Design the bevel wheel that turns the drive axle of a palm-sized cat toy. The datum is the point where the horizontal axle crosses a vertical drive shaft. On that shaft sits a PA6 pinion with 10 teeth, module 0.5, 20 degrees and a profile shift of +0.2. Its teeth start 1.9 mm above the datum and it can sink by 0.125 mm. The ratio is 1.2:1, slowing down. The axle is plain 1.5 mm steel. Two road wheels are pushed on from its ends, and their 3.4 mm hubs need stops 3.3 mm each side of the datum; the tyres' inner faces are at 4.5 mm. It turns at 540 rpm with a little grease, and sees 4 mN m if hair jams the wheels. Yearly need: 200,000, fitted without adjustment.

A ratio of 1.2:1 with ten pinion teeth gives twelve here. The pinion's +0.2 shift is balanced by -0.2, which keeps the standard cone angles. I mould the wheel in acetal, which wears well against a PA6 pinion.

The teeth lie between 1.7 and 3.3 mm from the datum, and the wheel is 6.6 mm across, inside the tyres.

The gear also sets the wheels. Its back is one stop, at 3.3 mm, and a long hub runs past the datum to the other stop, 3.3 mm on the far side. Both road wheels are pressed home against it, so one moulded length fixes wheels and gear to each other.

The hub is about 3.2 mm thick under the pinion. That leaves 0.3 mm to its teeth, and 0.2 with the pinion sunk.

The 1.45 mm bore grips the plain axle over about 6.3 mm, with a lead-in at the back to start the axle straight. Should creep leave only 5 MPa of pressure, the fit still holds 17 mN m at a friction of 0.15, against the 4 mN m of a jam.

The model, in CadQuery:

```python
"""Axle crown. The crown wheel of the bevel pair. Its back and its long hub are the shoulders for the two wheels, which so set it in mesh. The axle lies along z, with the datum at the origin and the teeth on the +z side."""

import math
import cadquery as cq

DRAFT = 1
BEVEL_MODULE = 0.5
PRESSURE_ANGLE = 20
BEVEL_SHIFT = 0.2
ADDENDUM, LONGEST_TIP, ROOT_GAP, BACKLASH = 1.1, 1.3, 0.25, 0.2  # in modules
DRIVE_TEETH = 10
AXLE_CROWN_TEETH = 12
AXLE_CROWN_FACES = (1.7, 3.3)
SHAFT_D = 1.5
PRESS = 0.05
AXLE_L = 18
HUB_IN = AXLE_CROWN_FACES[1]
SPACER_D = 3.1


def post(at, d, z0, z1, draft=DRAFT):
    """A round boss or core pin, d across at its tip z1, that widens toward its root z0."""
    length = abs(z1 - z0)
    root_r = d / 2 + length * math.tan(math.radians(draft))
    return cq.Solid.makeCone(root_r, d / 2, length, cq.Vector(*at, z0), cq.Vector(0, 0, z1 - z0))


def lead_in(at, d, z, way):
    """The chamfer at the mouth of a bore that runs from z in that direction along the upright."""
    return cq.Solid.makeCone(d / 2 + 0.3, d / 2 - 0.1, 0.4, cq.Vector(*at, z), cq.Vector(0, 0, way))


def half_tooth(teeth, module, shift, radius):
    """Half the angle that an involute tooth spans at that radius."""
    pitch_r, angle = module * teeth / 2, math.radians(PRESSURE_ANGLE)
    involute = lambda a: math.tan(a) - a
    thickness = module * (math.pi / 2 + 2 * shift * math.tan(angle) - BACKLASH / 2)
    return thickness / 2 / pitch_r + involute(angle) - involute(math.acos(min(1, pitch_r * math.cos(angle) / radius)))


def root_and_tip(teeth, module, shift):
    return module * (teeth / 2 - min(ADDENDUM - shift, LONGEST_TIP) - ROOT_GAP), module * (teeth / 2 + min(ADDENDUM + shift, LONGEST_TIP))


def tooth_ring(teeth, flank, z):
    """Teeth at height z, one of them on +x, from their flank: (radius, half angle) from root to tip."""
    (root, foot), tip, step, edges = flank[0], flank[-1][0], 2 * math.pi / teeth, []
    at = lambda r, a: cq.Vector(r * math.cos(a), r * math.sin(a), z)
    for turn in (k * step for k in range(teeth)):
        up, down = ([at(r, turn + side * half) for r, half in flank] for side in (-1, 1))
        edges += [
            cq.Edge.makeSpline(up),
            cq.Edge.makeThreePointArc(up[-1], at(tip, turn), down[-1]),
            cq.Edge.makeSpline(down[::-1]),
            cq.Edge.makeThreePointArc(down[0], at(root, turn + step / 2), at(root, turn + step - foot)),
        ]
    return cq.Wire.assembleEdges(edges)


def involute_flank(teeth, module, shift):
    root, tip = root_and_tip(teeth, module, shift)
    return [(r, half_tooth(teeth, module, shift, r)) for r in (root + (tip - root) * k / 5 for k in range(6))]


def bevel_radius(teeth, mate, shift):
    cone = math.atan2(teeth, mate)
    return root_and_tip(teeth / math.cos(cone), BEVEL_MODULE, shift)[1] * math.cos(cone)


def bevel_gear(teeth, mate, shift, faces):
    """Straight bevel teeth between two faces, with their apex at the origin. On the back cone they are those of a spur gear."""
    cone = math.atan2(teeth, mate)
    back_apex = BEVEL_MODULE * math.hypot(teeth, mate) / 2 / math.cos(cone)
    rays = [
        (r * math.cos(cone) / (back_apex - r * math.sin(cone)), half / math.cos(cone))
        for r, half in involute_flank(teeth / math.cos(cone), BEVEL_MODULE, shift)
    ]
    rings = [tooth_ring(teeth, [(z * slope, half) for slope, half in rays], z) for z in faces]
    blank = cq.Workplane("XY").circle(bevel_radius(teeth, mate, shift)).extrude(2 * faces[1])
    return cq.Workplane(obj=cq.Solid.makeLoft(rings, True)).intersect(blank)


result = (
    bevel_gear(AXLE_CROWN_TEETH, DRIVE_TEETH, -BEVEL_SHIFT, AXLE_CROWN_FACES)
    .union(post((0, 0), SPACER_D, HUB_IN, -HUB_IN, DRAFT / 2))
    .cut(cq.Workplane("XY").cylinder(AXLE_L, (SHAFT_D - PRESS) / 2))
    .cut(lead_in((0, 0), SHAFT_D - 2 * PRESS, HUB_IN, -1))
)
```
